Something has to end the stroke of a 78 mm ram inside its barrel, and it must be possible to fit it through the barrel's open mouth and take it out again.

The barrel's bore is 82 mm, with a groove 85.6 mm in diameter and 6.1 mm wide. Between this groove and the mouth is the rod seal's groove, 86 mm in diameter and 8.3 mm wide. The ram slides through the part without touching it. An iron guide ring on the ram, 81.6 mm across at its end face, comes up from below and stops against it.

If the ram reaches full stroke with nothing on top, the blow settles to a steady 86 kN at 180 bar, and 129 kN at the 270 bar proof test. The part lives in hydraulic oil. One goes into each cylinder, 1,500 a year.

A ring that springs into the groove needs no thread and no second piece. It is coiled from flat spring-steel wire, 3.5 by 6 mm.

Its outside is 85.6, to fill the groove, and its inside 78.6, which leaves 0.3 mm to the ram. So 1.8 mm of the section sits in the groove and 1.7 stands in the bore to catch the guide. At 86 kN the groove's step carries about 195 MPa, and the ring shears at only about 60.

The ring covers 335 degrees. On its way in it would spring into the seal's groove, so it goes through a thin sleeve that bridges that groove, 81.9 mm outside and 80.9 inside. To pass the sleeve it must close by 4.7 × π = 15 mm, and the gap is about 17. Both ends are bevelled 2.5 mm on their backs, so that a blade can get under them to lift the ring out.

CAD program (CadQuery, mm):

```python
"""Stop ring 78."""

import cadquery as cq

RODS = (78, 63, 48)  # first stage, second stage, plunger; over the chrome
WIRE_T = dict(zip(RODS, (3.5, 3, 3)))
WIRE_W, WIRE_ARC, RING_CLEAR = 6, 335, 0.3  # width, arc, room to the rod
WIRE_BEVEL = 2.5  # on the backs of both ends: a blade gets under it


def make_stop_ring(rod):
    """It is sprung in through a fitting sleeve."""
    return (
        cq.Workplane("XZ")
        .moveTo(rod / 2 + RING_CLEAR, 0)
        .rect(WIRE_T[rod], WIRE_W, centered=False)
        .revolve(WIRE_ARC, (0, 0, 0), (0, 1, 0))
        .edges("|Z")
        .sort(lambda e: e.Center().Length)[-2:]
        .chamfer(WIRE_BEVEL)
    )


result = make_stop_ring(RODS[0])
```
